- Houses the controls of a welding manipulator, on the back of its column.
- Datum: the middle of its back wall, outside.
- It hangs on four M8 screws, 140 mm apart across and 540 mm in height. The same screws hold a device panel of 450 × 580 mm, whose front lies 16.5 mm from the datum.
- The devices stand up to 138 mm off the panel. The door comes later and carries switches.
- Eleven cables, 7 to 13 mm thick, come in from below through M20 glands. The gland nuts are 26 mm across flats.
- A welding power source stands below, its top 531 mm under the datum.
- Grinding dust must stay out.
- Contents: about 20 kg. 40 a year.

Stock enclosures would need eleven gland holes and four fixings cut anyway. At 40 a year a folded box can have them all cut in the flat. It is 1.5 mm DC01, laser-cut and folded to 500 × 650 × 200 mm, with the corner seams welded shut against dust.

- Width and height leave about 24 mm at the sides of the panel and 34 mm above and below it for wiring.
- Depth: the tallest device ends at about 154 mm, so 46 mm stays free up to the rim for wires and door switches.
- The four 9 mm holes lie where the panel's screws pass. The screws clamp panel and back wall together, so the thin sheet does not carry the devices alone.
- The gland holes are 20.5 mm, in one row at 36 mm pitch. The nuts are 30 mm over their corners, which leaves 6 mm between them. The row lies 45 mm from the back, so the nuts clear the panel.

Below the box, 206 mm remain down to the height of the power source's top. The glands with their seals stand out 27 mm, which leaves the cables 179 mm to bend.

The model, in build123d:

```python
"""Cabinet, modelled lying on its back. The origin is the middle of the back wall, outside; z points to the door, and y points up once it hangs, so FRONT is its underside."""

from build123d import *

RIGHT = (1, 0, 0)
BACK = (0, 1, 0)
FRONT = (0, -1, 0)
UP = (0, 0, 1)
CLEAR = {3: 3.4, 4: 4.5, 5: 5.5, 6: 6.6, 8: 9, 10: 11, 12: 13.5, 16: 17.5, 20: 22}  # ISO 273
CABINET_W = 500
CABINET_H = 650
CABINET_D = 200
CABINET_T = 1.5
CABINET_BOLTS = (140, 540)
SEAM_GAP = 0.1
GLAND_D, GLANDS, GLAND_PITCH, GLAND_OUT = 20, 11, 36, 45


def at(x, y, z, up=UP, along=None):
    """A place whose z axis points up, and whose x axis points along."""
    return Plane((x, y, z), x_dir=along or (BACK if up[0] else RIGHT), z_dir=up).location


def round_from(d, start, end, mode=Mode.ADD):
    """A cylinder on the z axis of each current place."""
    with Locations((0, 0, (start + end) / 2)):
        Cylinder(d / 2, abs(end - start), mode=mode)


def drilled(d, depth):
    round_from(d, 0, -depth, Mode.SUBTRACT)


def folded_channel(plane, wide, high, t, length):
    """Sheet with two edges folded up, on a radius of one thickness."""
    with BuildSketch(plane) as section:
        with Locations((0, high)):
            RectangleRounded(wide, 2 * high, 2 * t)
            RectangleRounded(wide - 2 * t, 2 * (high - t), t, mode=Mode.SUBTRACT)
        Rectangle(wide, 2 * high, mode=Mode.INTERSECT)
    extrude(section.sketch, length / 2, both=True)


def folded_pan(wide, long, high, t):
    # The corner seams and their reliefs are welded shut; the beads are left out
    for plane, across, along in ((Plane.XZ, wide, long), (Plane.YZ, long, wide)):
        folded_channel(plane, across, high, t, along - 4 * t)
        with BuildSketch(plane) as walls:
            with Locations((0, high)), GridLocations(across - t, 0, 2, 1):
                Rectangle(t, high - 2 * t, align=(Align.CENTER, Align.MAX))
        extrude(walls.sketch, along / 2 - t - SEAM_GAP, both=True)


GLAND_X = [(k - (GLANDS - 1) / 2) * GLAND_PITCH for k in range(GLANDS)]

with BuildPart() as cabinet:
    folded_pan(CABINET_W, CABINET_H, CABINET_D, CABINET_T)
    with GridLocations(*CABINET_BOLTS, 2, 2):
        Hole(CLEAR[8] / 2)
    with Locations(*[at(x, -CABINET_H / 2, GLAND_OUT, FRONT) for x in GLAND_X]):
        drilled(GLAND_D + 0.5, CABINET_T)

result = cabinet.part
```
